In a battery-backed power cabinet, one conductor for each battery pole links five rows of plug-in modules. Design that conductor. Two go into each cabinet, so 3,000 are needed a year.

- Measured up from the lowest joint, cable lugs with M5 screws join it at 0, 92, 184, 276 and 368 mm.
- Insulators with M5 threads carry it at 0, 184 and 368 mm; there the lug's screw also holds the conductor. At the other two joints nothing lies behind it to take a thread.
- Current: 125 A continuous between the battery rows and the power rows, with at most 3.5 A/mm² at any section.
- Voltage: 144 V. The neighbouring conductors' edges lie 12.5 mm either side of its axis; keep 4 mm of air.
- Dry indoor air, with warm exhaust passing. Joints must stay good without retightening.

The section at a screw hole decides the size. A flat copper bar of 15 × 5 mm keeps (15 − 5.5) × 5 = 47.5 mm² beside a clearance hole, so 125 A gives 2.6 A/mm². A 10 × 5 bar would keep 22.5 mm² and run at 5.6, over the limit. At 15 mm wide the bar leaves 5 mm of air to its neighbours.

The three holes over insulators are 5.5 mm, so one screw clamps lug and bar to the insulator. The two between them are tapped M5 through the 5 mm thickness, since there is nothing behind to screw into.

The bar runs 12 mm past its end holes, 392 mm in all. It needs no bends: it is sawn from stock, then drilled and tapped in a jig. Tin plating keeps the contact faces from oxidising.

The part in CadQuery (millimetres):

```python
"""Battery busbar. The lowest joint is at the origin, and up the cabinet is -Y."""

import cadquery as cq

FIRST_ROW = 91
ROW_PITCH = 92
ROWS = [FIRST_ROW + ROW_PITCH * i for i in range(5)]
BAR = (15, 5)
BAR_END = 12
DC_HOLES = [z - FIRST_ROW for z in ROWS]

zs = DC_HOLES
bolted = DC_HOLES[::2]
tapped = DC_HOLES[1::2]

bar = (
    cq.Workplane("XY", origin=(0, -zs[-1] - BAR_END, 0))
    .box(BAR[0], zs[-1] + 2 * BAR_END, BAR[1], centered=(True, False, False))
    .faces(">Z")
    .workplane(origin=(0, 0, 0))
    .pushPoints([(0, -z) for z in bolted])
    .hole(5.5)  # over an insulator
    .faces(">Z")
    .workplane(origin=(0, 0, 0))
    .pushPoints([(0, -z) for z in tapped])
    .hole(5)  # tapped M5
)

result = bar
```
